The "spring charged" indicator of a circuit breaker is a light sheet-metal flag, moved by the spring's crank. Design the link between the two.

One end sits on the crank's pin, which circles at a radius of 30 mm: half a turn in 9 s, then half a turn in about 60 ms. The other end sits on a pin in the flag's tail. The pins' axes are parallel and must be held 218.8 mm apart. Both journals are 7.94 mm in diameter and lie in the same plane. The crank's offers 2.4 mm between shoulder and clip, the flag's 2.5 mm.

The link has nothing to carry but the inertia and weight of the flag and of itself. It works indoors, and 150 are needed a year.

Both journals lie in one plane, so the link can be a flat strip without a bend. It is laser cut from 2 mm DC01, which leaves 0.4 mm of end play on the crank's journal and 0.5 mm on the flag's.

The strip is 16 mm wide with round ends, so about 4 mm of metal surrounds each hole. The holes are 8.1 mm. Their 0.16 mm of play lets the link turn freely and hardly shows at the flag.

The quick half turn sets the load. The crank starts from rest, so it peaks well above its average of 52 rad/s. At twice the average the crank pin accelerates at 0.03 x 104² = 324 m/s², so the link's own 56 g needs about 18 N. As a strut it buckles only at π² x 206,000 x 10.7/219² = 450 N. That leaves ample room for the flag's inertia, and a thicker link wouldn't fit the journals.

It is deburred and zinc plated.

The part in CadQuery (millimetres):

```python
"""Flag link."""

from math import cos, dist, radians, sin
import cadquery as cq


def polar(centre, radius, angle):
    return (centre[0] + radius * cos(radians(angle)), centre[1] + radius * sin(radians(angle)))


CHARGE = (-120, 1205)
CRANK_ARM = 30
CRANK_ANGLE = 102
CRANK_PIN = polar(CHARGE, CRANK_ARM, CRANK_ANGLE)
CHARGE_FLAG = (-148, 1004)
FLAG_TAIL = 110
FLAG_TAIL_ANGLE = 15
FLAG_LINK_PIN = polar(CHARGE_FLAG, FLAG_TAIL, FLAG_TAIL_ANGLE)

length = dist(CRANK_PIN, FLAG_LINK_PIN)
width = 16
t = 2
first = 8.1
second = 8.1

result = (
    cq.Workplane("XY")
    .center(length / 2, 0)
    .slot2D(length + width, width)
    .extrude(t)
    .cut(cq.Workplane("XY").circle(first / 2).extrude(t))
    .cut(cq.Workplane("XY").center(length, 0).circle(second / 2).extrude(t))
)
```
